Wires run through the middle of a robot joint, inside a motor shaft that spins at 2,720 rpm. This tube keeps them off it, and also carries the joint's output angle back to a sensor. It turns with the output.

Along the axis, from the joint's seam (positive toward the motor):
- −24 to −16.4: bore of the output flange, 11.4 mm, steel
- −15.9 to 64.5: motor shaft, 13 mm bore, with gear grease at its front end
- 65.1 to 69.1: ball bearing, 12 mm bore, which steadies the tube
- 69.6 to 76.9: magnetic ring, 11.4 mm bore, clamped by a set screw; it must slide 0.7 mm each way on the tube, to be set 0.4 mm from its sensor

Eight loose wires need a 10 mm bore, which a rubber bush pressed in at each end narrows to 9 mm. 4,500 a year, three per arm.

With 10 mm needed inside and a 13 mm shaft outside, only a thin metal tube fits. I saw it from drawn stainless tube, which needs no coating, and turn the outside; the bore stays as drawn.

The main length is 12 mm across, so the wall is 1 mm and the spinning shaft is 0.5 mm away all round. Both ends step down to 11.4 mm. At the front that makes a spigot, 7.6 mm long, to bond into the flange, with a shoulder that sets its depth. At the rear it gives the magnetic ring its seat, which starts at 68.9 and ends at 77.6, so the ring has its 0.7 mm of slide both ways. That slide takes up where the tube comes to lie; sensor and bearing keep their places. With the tube 0.7 mm too far back, the seat starts at 69.6, just where the ring does, and the ring is still 0.5 mm clear of the bearing, which ends at 69.1.

Just behind the front shoulder the tube is left at 12.6 mm for about 9 mm. There the gap to the shaft is only 0.2 mm, which slows grease on its way in. The rear bearing runs on the 12 mm length. Overall it is 101.6 mm long.

CAD program (build123d, mm):

```python
"""Large cable tube."""

from dataclasses import dataclass
from build123d import *

LEDGE_T = 8
BEARING_W = 5
SEAL_W = 3
SPRING_W = 1
SNAP_T = 1.2
SET_SCREW_L = 2.5
PILLAR = 22
BRAKE_TURN = 240
SHIELD_T = 3
CODE_GAP = 1.75
CODE_T = 2.25
NONIUS_GAP = 1.3
NONIUS_T = 1.6
NONIUS_COLLAR = 5.7
NONIUS_SLIDE = 0.7


@dataclass(eq=False)
class Size:
    """One size of cartridge. z runs from the seam into the casting that holds it; the output lies at -z."""
    name: str
    ratio: int  # of the gear as sold; with its flexspline held, it gives one more
    gear_d: float
    race_d: float
    spline_d: float
    spline_w: float
    flex_d: float
    brim_t: float
    ring_front: float  # the output bearing stands this far out of its casting
    gear_end: float
    o_rings: tuple  # the bores of those on the circular spline and on the flexspline's brim
    cord: float
    ring_pcd: float
    ring_count: int
    ring_screw: float
    ring_lengths: tuple
    out_pcd: float
    out_count: int
    out_length: int
    flange_t: float
    wall_t: float
    pilot_d: float
    body_d: float
    stator_d: float
    stator_bore: float
    stator_w: float
    winding: float
    shaft_d: float
    bearing_d: float
    nest: float  # how far the rear bearing lies inside the winding
    brake_d: float
    brake_w: float
    brake_screw: float
    tube_d: float
    tube_bearing_d: float
    encoder_d: float
    pole: float  # on the outer track of the output encoder
    bus_plug: tuple  # its radius and angle on the board, with its tails outside the code ring; the second one mirrors it
    motor_plug: float  # its radius
    brake_plug: tuple  # its radius and angle

    def __post_init__(self):
        self.spline = self.ring_front - 1 - self.spline_w
        self.out_face = self.spline - self.flange_t
        self.wall_back = self.out_face - self.wall_t
        self.ledge = self.gear_end + 6.5
        self.ledge_end = self.ledge + LEDGE_T
        self.cam, self.cam_end = self.spline + 0.5, self.ring_front - 0.2
        self.shaft_front = self.cam - SNAP_T - 1.2
        self.front_bearing = self.gear_end - 6
        self.seal = self.front_bearing - SEAL_W - 2
        self.stator = self.gear_end + 2.5
        self.stator_end = self.stator + self.stator_w
        self.rear_bearing = self.stator_end - self.nest
        self.brake = self.rear_bearing + BEARING_W + SPRING_W + 1.5
        self.body_end = self.brake - SHIELD_T
        self.brake_pcd = self.brake_d - 2 * self.brake_screw - 1
        self.encoder = self.brake + self.brake_w + 0.4
        self.shaft_end = self.encoder + 2.6
        self.tube_bearing = self.shaft_end + 0.6
        self.board = self.brake + PILLAR
        self.code, self.code_bore = self.board - CODE_GAP - CODE_T, self.encoder_d + 1.4
        self.nonius = self.board - NONIUS_GAP - NONIUS_T
        self.collar_end = self.nonius + NONIUS_T + NONIUS_COLLAR
        self.tube_end = self.collar_end + NONIUS_SLIDE
        self.nose, self.tube_seat, self.spigot_d = self.out_face - 6, self.shaft_front - 0.5, self.tube_d - 0.6
        self.collar_d = self.spigot_d + 2 * SET_SCREW_L
        self.board_hole = self.collar_d + 1.2
        self.pillar_pcd = self.body_d - 7
        self.lead_r = self.stator_d / 2 - 3
        self.ring_turns = [(k + 0.5) * 360 / self.ring_count for k in range(self.ring_count)]
        self.short_turns = self.ring_turns[1::3]
        self.long_turns = [t for t in self.ring_turns if t not in self.short_turns]
        self.out_turns = [(k + 0.5) * 360 / self.out_count for k in range(self.out_count)]
        self.keeper_turns = [360 / self.out_count + t for t in (0, 180)]


LARGE = Size("Large", ratio=120, gear_d=80, race_d=63, spline_d=60, spline_w=7, flex_d=43, brim_t=3, ring_front=-6, gear_end=13, o_rings=(45, 66), cord=1,
             ring_pcd=74, ring_count=12, ring_screw=3, ring_lengths=(25, 35),
             out_pcd=54, out_count=16, out_length=25, flange_t=4, wall_t=6, pilot_d=44, body_d=66, stator_d=54, stator_bore=34, stator_w=30, winding=4,
             shaft_d=17, bearing_d=26, nest=2.5, brake_d=50, brake_w=11, brake_screw=2.5, tube_d=12,
             tube_bearing_d=18, encoder_d=34, pole=1.5, bus_plug=(24, 18.5), motor_plug=23.5, brake_plug=(23.5, BRAKE_TURN))  # size 17


def chamfered(corners):
    """An outline of (r, z) points; a third number breaks that corner by so much."""
    points = []
    for before, (r, z, *size), after in zip(corners[-1:] + corners, corners, corners[1:] + corners[:1]):
        here = Vector(r, z)
        points += [tuple(here + (Vector(*p[:2]) - here).normalized() * size[0])[:2] for p in (before, after)] if size else [(r, z)]
    return points


def cable_tube_outline(j):
    """A spigot for the output flange, a land that nearly fills the shaft's nose, the journal of the rear bearing, and a sliding seat for the output encoder."""
    r, bore, spigot, land = j.tube_d / 2 - 0.005, j.tube_d / 2 - 1, j.spigot_d / 2 - 0.01, j.tube_d / 2 + 0.3
    return [(bore, j.nose), (spigot, j.nose, 0.2), (spigot, j.tube_seat), (land, j.tube_seat), (land, j.cam_end - 0.8), (r, j.cam_end),
            (r, j.nonius - NONIUS_SLIDE), (spigot, j.nonius - NONIUS_SLIDE), (spigot, j.tube_end, 0.2), (bore, j.tube_end)]


j = LARGE
corners = cable_tube_outline(j)

with BuildPart() as part:
    with BuildSketch(Plane.XZ):
        with BuildLine():
            Polyline(chamfered(corners), close=True)
        make_face()
    revolve(axis=Axis.Z)

result = part.part
```
